I need an end fitting for the short mast that carries a laser scanner above a robot's equipment box. One stands on the box's roof and an identical one hangs upside down under the scanner, so 40 a year.

The datum is the mounting face. Roof and scanner foot both have four M5 fixings on a 70 mm circle, at 45 degrees to the robot's axes. The mast is a 20 mm square tube, centred, with a 6.6 mm hole across it 12 mm from its end. That hole must come 22 mm from the datum, and one M6 screw clamps the joint.

The mast has to stand upright without adjustment and take a 50 N push on the scanner, which is 14 N m about the screw. Keep within 120 mm diameter and 50 mm height. It lives outdoors by the sea.

One screw alone would let the mast tip, so the tube's square end must seat on a flat floor. With the hole 22 mm up and 12 mm from the tube's end, that floor lies 10 mm above the mounting face.

The body is round, so I turn it from 6061 bar: a flange 90 mm across and 6 mm thick, and a 38 mm boss to 33 mm height. Then I mill a 20.3 mm slot down to the floor, and flats 30 mm apart outside it. That leaves two cheeks 4.85 mm thick, which the M6 screw draws onto the tube.

The push tips the mast about one edge of its end, 10 mm off centre, so the screw holds 14,000 / 10 = 1.4 kN. Each cheek takes half: 700 / (6 × 4.85) = 24 MPa. Four 5.5 mm holes match the 70 mm circle, well outside the boss. Black paint protects it.

CAD program (OpenSCAD, mm):

```openscad
// Mast clevis.

$fn = 180;

CLEAR_5 = 5.5;
CLEAR_6 = 6.6;
MAST_W = 20;
CLEVIS_D = 90;
CLEVIS_T = 6;
CLEVIS_PCD = 70;
CLEVIS_BOSS = 38;
CLEVIS_H = 33;
CLEVIS_PIN = 22;
CLEVIS_FLATS = 30;
CLEVIS_ROOT = 10;
CLEVIS_SLOT = MAST_W + 0.3;
eps = 0.1;

module ring(pcd, count, start = 0) {
    for (k = [0 : count - 1])
        rotate([0, 0, start + 360 * k / count])
            translate([pcd / 2, 0, 0])
                children();
}

// A box between limits.
module block(xs, ys, zs) {
    translate([xs[0], ys[0], zs[0]])
        cube([xs[1] - xs[0], ys[1] - ys[0], zs[1] - zs[0]]);
}

MAST_CLEVIS = [
    [0, 0],
    [CLEVIS_D / 2 - 0.5, 0],
    [CLEVIS_D / 2, 0.5],
    [CLEVIS_D / 2, CLEVIS_T - 1.5],
    [CLEVIS_D / 2 - 1.5, CLEVIS_T],
    [CLEVIS_BOSS / 2, CLEVIS_T],
    [CLEVIS_BOSS / 2, CLEVIS_H - 2],
    [CLEVIS_BOSS / 2 - 2, CLEVIS_H],
    [0, CLEVIS_H]
];

module clevis() {
    ys = [-CLEVIS_BOSS / 2 - eps, CLEVIS_BOSS / 2 + eps];
    zs = [CLEVIS_ROOT, CLEVIS_H + eps];

    difference() {
        rotate_extrude() polygon(MAST_CLEVIS);

        block([-CLEVIS_SLOT / 2, CLEVIS_SLOT / 2], ys, zs);
        for (a = [0, 180])
            rotate([0, 0, a])
                block([CLEVIS_FLATS / 2, CLEVIS_BOSS], ys, zs);

        translate([0, 0, CLEVIS_PIN])
            rotate([0, 90, 0])
                cylinder(d = CLEAR_6, h = CLEVIS_FLATS + 2 * eps, center = true);

        ring(CLEVIS_PCD, 4, 45)
            translate([0, 0, -eps])
                cylinder(d = CLEAR_5, h = CLEVIS_T + 2 * eps);
    }
}

clevis();
```
